When this chair folds, its footrest has to swing up by itself, and this piece does the pulling. Take the footrest's pivot as datum, with x to the right and z up. The footrest carries a 6 mm bolt 162 mm from the pivot, level with it when down. One of the chair's diagonals carries a 6 mm rivet at x 165, z 196 when open, which moves to about x 37, z 350 when folded. Both pins offer their seats in the same upright plane.

The footrest should rise by at least 60°. When it is down, a sitter lowers the rivet by about 2 mm and resting feet sag the bar by less than 1 mm; neither should load this piece. A toe must not lift the bar off an 18 mm peg, 434 mm from the pivot. The bar weighs 0.2 kg and sags 2.4 mm under 80 kg. Wet outdoor use, 20,000 a year.

Both seats are in one plane, so a flat strip will do: DC01 steel, 18 × 3 mm, stamped, tumbled and zinc-plated. The lower end has a 6.2 mm hole and the upper end a slot, with 5.9 mm of steel on either side of each.

With the chair open, the pins are 196 mm apart. The slot lets the rivet move 2 mm up and 4 mm down from there. The upper 2 mm takes the sag of the bar under resting feet, and the lower 4 mm takes the 2 mm by which a sitter lowers the rivet.

An 80 kg step sags 2.4 mm, so the strip then takes some load; to be tested. A toe can push the strip up by 4 mm, which lifts the bar 4 × 434 / 162, or 11 mm, at the 18 mm peg. On folding, the rivet meets the slot's upper end, 198 mm from the bolt, and the bar finishes at about 70°.

The part in FreeCAD (millimetres):

```python
"""Lifter, drawn flat. The origin is the rivet's place in the open chair, and x runs down the strip to the bolt.

The pins' own places are worked out from the chair's middle and the floor, not from the footrest's pivot.
"""

import math

import FreeCAD as App
import Part
from FreeCAD import Vector

HOLE_D = 6.2
SIDE_X = 217
PIVOT_Z = 285
CROSS_Z = 403
LIFTER_AT = 59
CROSS_ANGLE = math.atan2(CROSS_Z - PIVOT_Z, SIDE_X)
STRIP_W = 18
STRIP_T = 3
LIFTER_SLOT = (-2, 4)
BAR_Z = 235
LIFT_X = -55


def on_diagonal(distance):
    """The place (x, z) on the left cross frame that lies this far up from the crossing."""
    return (-distance * math.cos(CROSS_ANGLE), CROSS_Z + distance * math.sin(CROSS_ANGLE))


def slot(start, end, width):
    """A round-ended bar along x, as thick as the strip, with its end centres at start and end."""
    r = width / 2
    z = -STRIP_T / 2
    edges = [
        Part.LineSegment(Vector(start, -r, z), Vector(end, -r, z)).toShape(),
        Part.Arc(Vector(end, -r, z), Vector(end + r, 0, z), Vector(end, r, z)).toShape(),
        Part.LineSegment(Vector(end, r, z), Vector(start, r, z)).toShape(),
        Part.Arc(Vector(start, r, z), Vector(start - r, 0, z), Vector(start, -r, z)).toShape(),
    ]
    return Part.Face(Part.Wire(edges)).extrude(Vector(0, 0, STRIP_T))


LIFTER_PIN = on_diagonal(LIFTER_AT)
LIFT_PIN = (LIFT_X, BAR_Z)
LIFTER_LENGTH = math.dist(LIFT_PIN, LIFTER_PIN)

strip = slot(LIFTER_SLOT[0], LIFTER_LENGTH, STRIP_W)
bolt_hole = Part.makeCylinder(HOLE_D / 2, STRIP_T, Vector(LIFTER_LENGTH, 0, -STRIP_T / 2))
rivet_slot = slot(LIFTER_SLOT[0], LIFTER_SLOT[1], HOLE_D)

result = strip.cut(bolt_hole).cut(rivet_slot)
Part.show(result)
```
